A lever hoist has a dry friction brake in a room at the top of its cast housing. This part closes that room against grit. All positions are from the brake shaft's axis, in mm.

- It lies on a flat machined rim. The rim's outer edge runs round four circles (x, y, radius): (0, 0, 56.5), (53, -8, 23), (44, 46, 14), (22, 52, 21).
- The rim has M4 tapped holes at (14, -48.5), (56, -20), (55, 20) and (-24, 44.5).
- A hub 70 mm across turns in the middle and stands out through the cover.
- The lever's eye sweeps 7 mm above the rim. It sinks by up to 3 mm as the brake wears.
- It carries no load but knocks. Used outdoors.
- 2,000 a year.

The height decides this part. The lever's eye ends up only 4 mm above the rim when the brake is worn, so the cover is flat plate and nothing may stand above it. The plate is 3 mm thick, which leaves 1 mm of air. A 4 mm plate would leave the worn lever no air at all, and with paint or a sheet on the thick side the lever would land on the cover and could keep the brake from closing. The screws are therefore countersunk: 4.5 mm holes opened to 9 mm at 90 degrees, which leaves 0.75 mm of straight hole under each head.

I use S235, laser cut and then painted. A flat profile needs no tool of its own; the four screw holes are drilled and countersunk afterwards. The outline follows the rim's own four circles, so the edge lies flush and no lip catches a sling.

The hub's hole is 72 mm. That is 1 mm of air all round, enough for the hub to turn and slide without rubbing, and small enough to keep out coarse grit.

CAD program (CadQuery, mm):

```python
"""Brake cover."""

from math import acos, atan2, cos, hypot, sin
import cadquery as cq

PLATE = 3  # leaves 1 mm of air under the lever when the brake is worn
PLATE_SCREWS = [(14, -48.5), (56, -20), (55, 20), (-24, 44.5)]
TOWER = [(0, 0, 56.5), (53, -8, 23), (44, 46, 14), (22, 52, 21)]
BRAKE_R = 35


def outline(circles):
    """The closed outline of a belt round these circles, taken anticlockwise."""
    runs = []
    for (x, y, r), (u, v, s) in zip(circles, circles[1:] + circles[:1]):
        normal = atan2(v - y, u - x) - acos((r - s) / hypot(u - x, v - y))
        i, j = cos(normal), sin(normal)
        runs.append(((x + r * i, y + r * j), (u + s * i, v + s * j)))
    belt = cq.Workplane("XY").moveTo(*runs[0][0])
    for (_, b), (c, _) in zip(runs, runs[1:] + runs[:1]):
        belt = belt.lineTo(*b).tangentArcPoint(c, relative=False)
    return belt.close()


cover = (
    outline(TOWER)
    .extrude(PLATE)
    .faces(">Z")
    .workplane(origin=(0, 0, PLATE))
    .hole(2 * BRAKE_R + 2)
    .faces(">Z")
    .workplane(origin=(0, 0, PLATE))
    .pushPoints(PLATE_SCREWS)
    .cskHole(4.5, 9, 90)
)

result = cover
```
